Halfway up a round kiosk counter, the power supplies and the router need a place, and a fan must lift warm air from the lower half to the upper. Ten are needed a year.

Datum: the drum's axis, x to the right seen from the front, y to the back.

- Skin: inside radius 394 mm. Within 35° of the back it is a hinged door, which must swing free.
- Six uprights, 18 mm thick, at ±40°, ±90° and ±140° from the front, notched from inside to radius 359 mm.
- Fan: 120 mm frame, holes 105 mm apart, centred at (0, −170).
- Power strip hung below: screws at (±150, 190).
- Router: screws at (−255, −70) and (−125, −70).
- Two mains adapters under straps: screws at y = 30, x = −102, −18, 48 and 132.
- Mains leads with plugs pass at (230, 170), and a 13 mm drain hose at (−240, 80).
- The equipment weighs about 1.6 kg. The air is dry, with an occasional drip.

The fan only works if air can't slip back past it, so the shelf is a full disc that nearly closes the drum. At 1.6 kg the load doesn't matter; the disc also braces the skin at mid-height.

It is routed from 18 mm plywood and varnished against drips. The radius is 393.9 mm, a glue line short of the skin. At the door that would be too close: a coat of paint fills 0.1 mm, and the door could then bind on the shelf. Within 35° of the back the edge therefore stands back to radius 392 mm; the 2 mm gap has under a tenth of the fan opening's area. Six slots of 18.2 mm reach in to radius 359 mm and halve with the uprights, with relieved corners so that the square edges seat.

The fan gets a 116 mm opening, just inside its frame, so its corners still rest on wood. A 50 mm hole passes the leads, and an 18 mm hole gives the hose room. Round the leads some 1900 mm² of the larger hole would stay open, nearly a fifth of the fan's opening, and air would slip back there. So it is packed with foam once the plugs are through; the foam is closed-cell, so that a drip doesn't soak it.

All equipment screws go into 3 mm pilot holes, twelve in all, drilled through in the same set-up. They place each item without measuring, and the strip can be screwed on from below.

The part in CadQuery (millimetres):

```python
"""Shelf."""

import math
import cadquery as cq

DRUM_R, WALL_T = 400, 6
LINING_R = DRUM_R - WALL_T
GLUE = 0.1
PLY, SLOT_PLAY, RELIEF_R = 18, 0.2, 4.2  # the plywood skeleton
FORMER_R = LINING_R - GLUE
RIB_A = [-140, -90, -40, 40, 90, 140]
HALVING_R = 359
DOOR_A, DOOR_EDGE_R = 145, 392  # from this angle round the back, the edge stands clear of the moving door
HOSE_HOLE = 18
SHELF_DRAIN_AT = (-240, 80)
AIR_D = 116
FAN_PITCH = 105
FAN_Y = -170
SHELF_CABLE_AT, SHELF_CABLE_D = (230, 170), 50  # packed with foam round the leads
STRIP_AT, ROUTER_AT, ADAPTER_AT = (0, 190), (-190, -70), [(-60, 30), (90, 30)]  # the power strip hangs under the shelf, sockets down
STRIP = (280, 52, 40)
ROUTER = (110, 80, 26)
STRAP_PITCH = 84


def sin(a):
    return math.sin(math.radians(a))


def cos(a):
    return math.cos(math.radians(a))


def polar(r, a):
    return (r * sin(a), -r * cos(a))


def square(pitch):
    return [(x, y) for x in (-pitch / 2, pitch / 2) for y in (-pitch / 2, pitch / 2)]


def mortise(w, h):
    reach = (RELIEF_R - 0.4) / math.sqrt(2)
    corners = (
        cq.Workplane("XY")
        .rarray(w + SLOT_PLAY - 2 * reach, h + SLOT_PLAY - 2 * reach, 2, 2)
        .circle(RELIEF_R)
        .extrude(PLY)
    )
    return cq.Workplane("XY").rect(w + SLOT_PLAY, h + SLOT_PLAY).extrude(PLY).union(corners)


def former(radius):
    """A disc with a halving slot for each rib."""
    depth = DRUM_R - HALVING_R
    disc = cq.Workplane("XY").circle(radius).extrude(PLY)
    slot = mortise(PLY, depth - SLOT_PLAY).translate((0, -(HALVING_R + depth / 2), 0))
    for a in RIB_A:
        disc = disc.cut(slot.rotate((0, 0, 0), (0, 0, 1), a))
    return disc


SHELF_SCREW_AT = [(STRIP_AT[0] + x * (STRIP[0] / 2 + 10), STRIP_AT[1]) for x in (-1, 1)] + [(ROUTER_AT[0] + x * (ROUTER[0] / 2 + 10), ROUTER_AT[1])
                                                                                            for x in (-1, 1)]
STRAP_SCREW_AT = [(x + side * STRAP_PITCH / 2, y) for x, y in ADAPTER_AT for side in (-1, 1)]
FAN_SCREW_AT = [(x, FAN_Y + y) for x, y in square(FAN_PITCH)]
PILOT = 3

# the door's clearance
sector = (
    cq.Workplane("XY")
    .polyline([(0, 0)] + [polar(2 * DRUM_R, a) for a in (DOOR_A, 360 - DOOR_A)])
    .close()
    .extrude(PLY)
)
clearance = cq.Workplane("XY").circle(DRUM_R).circle(DOOR_EDGE_R).extrude(PLY).intersect(sector)

shelf = (
    former(FORMER_R)
    .cut(clearance)
    .faces(">Z")
    .workplane(origin=(0, 0, 0))
    .pushPoints([(0, FAN_Y)])
    .hole(AIR_D)
    .pushPoints([SHELF_CABLE_AT])
    .hole(SHELF_CABLE_D)
    .pushPoints([SHELF_DRAIN_AT])
    .hole(HOSE_HOLE)
    .pushPoints(FAN_SCREW_AT + SHELF_SCREW_AT + STRAP_SCREW_AT)
    .hole(PILOT)
)

result = shelf
```
